Outer half of a walking toy robot's hollow right thigh; 100,000 a year, in black. Positions are (forward, up) from the front hip pin, depths outward from the seam.

- Two 3 mm steel hip pins, at (0, 0) and (−20, 0), end 4 mm past the seam. The leg swings 7.7° each way on the front one.
- A link 6.5 mm wide and 3 mm thick hangs from the rear pin, centred on the seam. It must stay in line and not buckle.
- The inner half's edge runs from 9 up to 60 down; it reaches from −33 to 12 at the hip and −25 to 3 at the bottom. It has 2.1 mm pilot holes at (−28.3, −9) and (−9.5, −53.5), and 2 mm holes at (6, −11) and (4.5, −37). The screws are tapping screws 2.6 × 8 mm with heads 5 mm across.
- The shin encloses the lower end, about 14 mm deep inside. Its 4.2 mm pegs at (−18, −53) and (−1, −53) reach in to 8.8 mm. Its screw boss at (10.2, −54), 5.2 mm across, reaches in to the seam.
- A child may push the ankle, 104 mm down, with 20 N.

Black ABS, injection moulded, gives a 1 mm shell that takes screws and needs no paint. Everything inside points at the seam, so the mould simply opens.

A 5.5 mm boss with a 3.1 mm hole carries the front hip pin. A forked rib 9 mm below the pins holds the link with 0.25 mm of play, and a second rib 42 mm below them limits its bending.

Two wells take screws into the inner half's pilot holes, with 1.2 mm under the heads. The lower one ends up hidden inside the shin. Two short dowels line up the halves.

The knee is locked by two 4.4 mm holes over the shin's pegs. A 20 N push at the ankle acts 51 mm below them. On pegs 17 mm apart in two halves that is 20 × 51/17/2 = 30 N each, or 7 MPa on the 1 mm wall.

Outside, a spoked wheel 22 mm across is moulded on for looks, and the wall is hollowed behind it.

CAD program (CadQuery, mm):

```python
"""Right outer thigh. u runs forward, v up and h outward from the seam; the front hip pin is at u = 15, v = 140."""

import math
import cadquery as cq

WALL = 1
FLOOR = 1.2  # under the head of a screw, and where a wall bears load
DRAFT = 1.5  # degrees, on faces that show
RIB_DRAFT = 0.6  # degrees, on ribs, bosses and wells
SHUT_OFF = 3  # degrees, on the edges of openings where the halves of the mould shut on each other
RIB = 0.9
GAP = 0.1  # between pieces that lie on each other
LEAD_IN = 0.4  # chamfer at the mouth of a hole
WELL_D, SCREW_HOLE_D = 5.6, 2.9
DOWEL_D, DOWEL_L = 2, 3  # pins that locate one half on the other
LEG_X = 32
LEG_L, LINK_BACK = 104, 20  # the parallelogram that keeps a sole level; the weight stays between its two pins
ANKLE = (15, 36)
HIP = (ANKLE[0], ANKLE[1] + LEG_L)
LINK_HIP = (HIP[0] - LINK_BACK, HIP[1])
PIN_HOLE_D = 3.1
PIN_BOSS_D = 5.5
ARM_PEG_D = 4.2
THIGH = ((76, -9.5, 24.5, 11.8, 0.85), (97, -10.5, 25.5, 12.3, 0.85), (115, -12.7, 26.3, 13.4, 0.85), (122, -16, 27, 13.9, 0.85), (135, -17.7, 27, 13.9, 0.85), (143.5, -16, 26, 12.7, 0.85), (149, -11, 23, 9, 0.85))
THIGH_CUT = [(-25, 80), (18, 80), (19.5, 90.5), (32, 94), (32, 160), (-25, 160)]  # its end inside the shin
HIP_WHEEL, HIP_WHEEL_R, HIP_WHEEL_H, HIP_SPOKE_H = (5, 127), 11, 16.3, 1.5
THIGH_SCREWS = [(-13.3, 131), (5.5, 86.5)]  # the lower one lies inside the shin
THIGH_DOWELS = [(21, 129), (19.5, 103)]
THIGH_PLATES = ([(-4, 104), (13, 105), (14, 118), (-5, 118)], [(15, 117), (23, 121), (23, 135), (17.5, 135)])
THIGH_RIDGES = (99.5, 102.5)
THIGH_RIB = [(3.3, 142), (3, 131), (0.6, 124)]  # on its front, in (h, v)
KNEE_PEGS = [(-3, 87), (14, 87)]
SPOKES = 6
LINK_W, LINK_T, LINK_PLAY = 6.5, 3, 0.25
THIGH_GUIDES = (131, 98)
HIP_PIN_L = 72


def tan(degrees):
    return math.tan(math.radians(degrees))


def polar(centre, r, degrees):
    return (centre[0] + r * math.cos(math.radians(degrees)), centre[1] + r * math.sin(math.radians(degrees)))


def bearing(a, b):
    return math.degrees(math.atan2(b[1] - a[1], b[0] - a[0]))


def both(half):
    """A symmetric outline from its right half."""
    return half + [(-u, v) for u, v in reversed(half)]


def moved(outline, du, dv=0):
    return [(u + du, v + dv) for u, v in outline]


def rect(u0, u1, v0, v1):
    return [(u0, v0), (u1, v0), (u1, v1), (u0, v1)]


def inset(outline, d):
    """The outline with every side moved inward by d."""
    count = len(outline)
    turn = math.copysign(1, sum(outline[i - 1][0] * p[1] - p[0] * outline[i - 1][1] for i, p in enumerate(outline)))
    out = []
    for i, p in enumerate(outline):
        a, b = (polar((0, 0), turn, bearing(*side) + 90) for side in ((outline[i - 1], p), (p, outline[(i + 1) % count])))
        mitre = d / max(1 + a[0] * b[0] + a[1] * b[1], 0.15)
        out.append((p[0] + mitre * (a[0] + b[0]), p[1] + mitre * (a[1] + b[1])))
    return out


def ring(outline, h):
    """The corners of an outline at h, which is a height or a function of v."""
    return [cq.Vector(u, v, h(v) if callable(h) else h) for u, v in outline]


def stack(low, high):
    """A flat-sided solid between two (outline, h) levels."""
    a, b = ring(*low), ring(*high)
    flanks = [list(corners) for corners in zip(a, a[1:] + a[:1], b[1:] + b[:1], b)]
    faces = [cq.Face.makeFromWires(cq.Wire.makePolygon(points, close=True)) for points in [a, *flanks, b]]
    return cq.Solid.makeSolid(cq.Shell.makeShell(faces))


def prism(outline, h0, h1, draft):
    """True to the outline at h0, and narrower by the draft toward h1; wider, if the draft is negative."""
    return stack((outline, h0), (inset(outline, abs(h1 - h0) * tan(draft)), h1))


def cone(at, d, h0, h1, draft=0):
    """The same for a circle of diameter d."""
    plane = cq.Plane(origin=(*at, h0), xDir=(0.6, 0.8, 0), normal=(0, 0, h1 - h0))
    length = abs(h1 - h0)
    solid = cq.Solid.makeCone(d / 2, d / 2 - length * tan(draft), length) if draft else cq.Solid.makeCylinder(d / 2, length)
    return solid.moved(plane.location)


def lead_in(at, d, h, way):
    """The chamfer of a hole that has its mouth at h and runs that way from it."""
    return cone(at, d + 2 * LEAD_IN + 0.1, h - way * 0.05, h + way * (LEAD_IN + 0.1), 45)


def root(grow):
    """Bodies begin a little under the parting, each at a depth of its own."""
    return -2 + 0.3 * grow


def group(solids):
    return cq.Workplane("XY").add(list(solids))


def slopes(rows):
    """How fast each size changes at each row; not at all where it turns back."""
    chords = [[(q - p) / (b[0] - a[0]) for p, q in zip(a, b)] for a, b in zip(rows, rows[1:])]
    return [[2 * p * q / (p + q) if p * q > 0 else 0 for p, q in zip(a, b)] for a, b in zip(chords[:1] + chords, chords + chords[-1:])]


def eased(rows, v):
    """The row at v, on curves that pass through the given rows and never overshoot them."""
    v = min(max(v, rows[0][0]), rows[-1][0])
    i = max(k for k in range(len(rows) - 1) if rows[k][0] <= v)
    step = rows[i + 1][0] - rows[i][0]
    t = (v - rows[i][0]) / step
    ends = zip(*rows[i : i + 2], *slopes(rows)[i : i + 2])
    return [a + t * t * (3 - 2 * t) * (b - a) + step * t * (1 - t) * ((1 - t) * p - t * q) for a, b, p, q in ends][1:]


def section(rows, v, grow):
    """The row at v of the skin that lies grow outside the given one."""
    near = [(eased(rows, v + grow * math.sin(a / 8)), grow * math.cos(a / 8)) for a in range(-12, 13)]
    most = max if grow > 0 else min
    return -most(r - row[0] for row, r in near), most(row[1] + r for row, r in near), most(row[2] + r for row, r in near), eased(rows, v)[3]


def arch(sizes, grow, t):
    """The point (u, h) of a section, from t = -1 at one foot over its crown at 0 to the other foot at 1."""
    u0, u1, h, full = sizes
    s, base = abs(t), root(grow)
    out, up = (3 * a * (1 - a) ** 2 * full + 3 * a * a * (1 - a) + a**3 for a in (s, 1 - s))
    rise = base + (h - base) * up
    return (u0 + u1) / 2 + math.copysign(out, t) * ((u1 - u0) / 2 - rise * tan(DRAFT)), rise


def height(rows, u, v, grow=0):
    sizes = section(rows, v, grow)
    lo, hi = -1, 1
    for _ in range(14):
        lo, hi = ((lo + hi) / 2, hi) if arch(sizes, grow, (lo + hi) / 2)[0] < u else (lo, (lo + hi) / 2)
    return arch(sizes, grow, lo)[1]


def skin(rows, grow=0):
    """The smooth half body through rows; its flat ends lean in by the draft."""
    fine = [rows[0][0] - grow + (rows[-1][0] - rows[0][0] + 2 * grow) * i / 200 for i in range(201)]
    sizes = [section(rows, v, grow) for v in fine]
    run = [0]
    for i in range(200):
        run.append(run[-1] + math.hypot(fine[i + 1] - fine[i], max(abs(p - q) for p, q in zip(sizes[i][:3], sizes[i + 1]))))
    count, arches = 3 * len(rows), []
    for i in range(count + 1):
        k = min(range(201), key=lambda n: abs(run[n] - run[-1] * i / count))
        shear = tan(DRAFT) * (1 - 2 * i / count)
        points = [arch(sizes[k], grow, t / 8) for t in range(-8, 9)]
        arches.append([cq.Vector(u, fine[k] + shear * h, h) for u, h in points])
    dome = cq.Face.makeSplineApprox(arches, tol=0.02, minDeg=3, maxDeg=3)
    rim = sorted(dome.Edges(), key=lambda edge: edge.positionAt(0.5).z)
    feet, ends = rim[:2], rim[2:]
    sills = [cq.Edge.makeLine(end.startPoint(), end.endPoint()) for end in ends]
    flats = [cq.Face.makeFromWires(cq.Wire.assembleEdges(edges)) for edges in (feet + sills, *[list(pair) for pair in zip(ends, sills)])]
    return cq.Solid.makeSolid(cq.Shell.makeShell([dome, *flats]))


def stamps(rows, rise, outlines, bevel=0.5):
    """Drafted prisms that pass through the skin from under it to over rise."""
    out = []
    for outline in outlines:
        spots = {(p[0] + (q[0] - p[0]) * t, p[1] + (q[1] - p[1]) * t) for p in outline for q in outline for t in (0, 0.5)}
        low = min(height(rows, *p) for p in spots) - 1.7
        high = max(height(rows, *p, rise) for p in spots) + 1.7
        low = low if low > 2 else -1.1
        spread = max(bevel, (high - low) * tan(1))
        out.append(stack((inset(outline, -spread * 0.6), low), (inset(outline, spread * 0.4), high)))
    return out


def relief(rows, rise, *outlines):
    """Plates that follow the skin and stand rise above it."""
    body = skin(rows, rise)
    return group(plate for stamp in stamps(rows, rise, outlines) for plate in body.intersect(stamp).Solids())


def end_relief(rows, rise, outline):
    """A plate with bevelled edges where the skin meets the parting, toward +u; its outline is in (h, v)."""
    lo, hi = min(p[1] for p in outline), max(p[1] for p in outline)
    u0, u1 = (eased(rows, v)[1] for v in (lo, hi))

    def level(out):
        return lambda v: -u0 - (u1 - u0) * (v - lo) / (hi - lo) - out

    stamp = stack((inset(outline, -2.6), level(-8)), (inset(outline, 1 - 3.6 / 11), level(2)))
    return cq.Workplane(obj=skin(rows, rise)).intersect(stamp.moved(cq.Plane.named("ZY").location))


def sleeve(at, joint=0, top=70):
    """The wall round a screw well."""
    return cone(at, WELL_D + 2 * RIB, joint, top, -RIB_DRAFT)


def well(at, joint=0):
    return cone(at, WELL_D, joint + FLOOR, 70, -RIB_DRAFT)


def screw_way(at, joint=0):
    return well(at, joint).fuse(cone(at, SCREW_HOLE_D, joint - 1, joint + 2))


def boss(at, d, joint=0):
    return cone(at, d, joint, 70, -RIB_DRAFT)


def dowel(at):
    stem, tip = DOWEL_D - GAP, LEAD_IN - DOWEL_L
    return cone(at, stem, 0, tip, 1).fuse(cone(at, stem + 2 * tip * tan(1), tip, -DOWEL_L, 40))


def rib(u0, u1, v0, v1, tip=0, top=70):
    return prism(rect(u0, u1, v0, v1), tip, top, -RIB_DRAFT)


def notch(u0, u1, v0, v1, h, draft=RIB_DRAFT):
    """An opening in a wall from the parting up to h, where it has these sizes."""
    return prism(rect(u0, u1, v0, v1), h, -4, -draft)


def spokes(centre, r, h0, h1):
    """The three-cornered hollows between the spokes of a wheel."""
    step = 360 / SPOKES
    hollows = cq.Workplane("XY", origin=(0, 0, h0))
    for a in range(0, 360, int(step)):
        hollows = (
            hollows.moveTo(*polar(centre, 0.25 * r, a))
            .lineTo(*polar(centre, 0.8 * r, a - step / 3))
            .threePointArc(polar(centre, 0.8 * r, a), polar(centre, 0.8 * r, a + step / 3))
            .close()
        )
    return hollows.extrude(h1 - h0)


def link_guide(v):
    return rib(LINK_HIP[0] - 2.5, LINK_HIP[0] + 2.5, v, v + RIB, LINK_T / 2 + LINK_PLAY)


def link_fork():
    """The link draws a little toward the hip at each end of a step."""
    u, v, half = LINK_HIP[0], THIGH_GUIDES[0], LINK_W / 2 + LINK_PLAY
    return rib(THIGH_SCREWS[0][0], u + half + 1.7, v - RIB / 2, v + RIB / 2).cut(notch(u - half, u + half + 0.2, v - 2, v + 2, LINK_T / 2 + LINK_PLAY))


def make_right_outer_thigh():
    fittings = [*[sleeve(at) for at in THIGH_SCREWS], *[boss(at, DOWEL_D + RIB) for at in THIGH_DOWELS], boss(HIP, PIN_BOSS_D), link_fork(), link_guide(THIGH_GUIDES[1])]
    hollow = (
        cq.Workplane(obj=skin(THIGH, -WALL))
        .union(cone(HIP_WHEEL, 2 * (HIP_WHEEL_R - 0.5 - WALL), 8, HIP_WHEEL_H - HIP_SPOKE_H - WALL, 3))
        .cut(group(fittings))
    )
    ridges = [[(-14, v + 3), (17, v), (17, v + 1.3), (-14, v + 4.3)] for v in THIGH_RIDGES]
    above_parting = cq.Workplane("XY", origin=(*HIP, 0)).rect(200, 200).extrude(60)
    pegs = cq.Workplane("XY", origin=(0, 0, 5)).pushPoints(KNEE_PEGS).circle(ARM_PEG_D / 2 + GAP).extrude(15)
    tip = HIP_PIN_L / 2 - LEG_X + 0.7
    pin_hole = [cone(HIP, PIN_HOLE_D, -1, tip), cone(HIP, PIN_HOLE_D, tip, height(THIGH, *HIP, -WALL) - 0.5, 1), lead_in(HIP, PIN_HOLE_D, 0, 1)]
    return (
        cq.Workplane(obj=skin(THIGH))
        .intersect(prism(THIGH_CUT, -3, 60, SHUT_OFF))
        .union(relief(THIGH, 0.5, *ridges, moved(THIGH_PLATES[0], 0, 3.5), THIGH_PLATES[1]))
        .union(end_relief(THIGH, 0.8, both(THIGH_RIB)))
        .union(cone(HIP_WHEEL, 2 * HIP_WHEEL_R, 10, HIP_WHEEL_H, 3))
        .cut(spokes(HIP_WHEEL, HIP_WHEEL_R, HIP_WHEEL_H - HIP_SPOKE_H, 20))
        .cut(hollow)
        .intersect(above_parting)
        .cut(pegs)
        .union(group(dowel(at) for at in THIGH_DOWELS))
        .cut(group([*pin_hole, *[screw_way(at) for at in THIGH_SCREWS]]))
    )


result = make_right_outer_thigh()
```
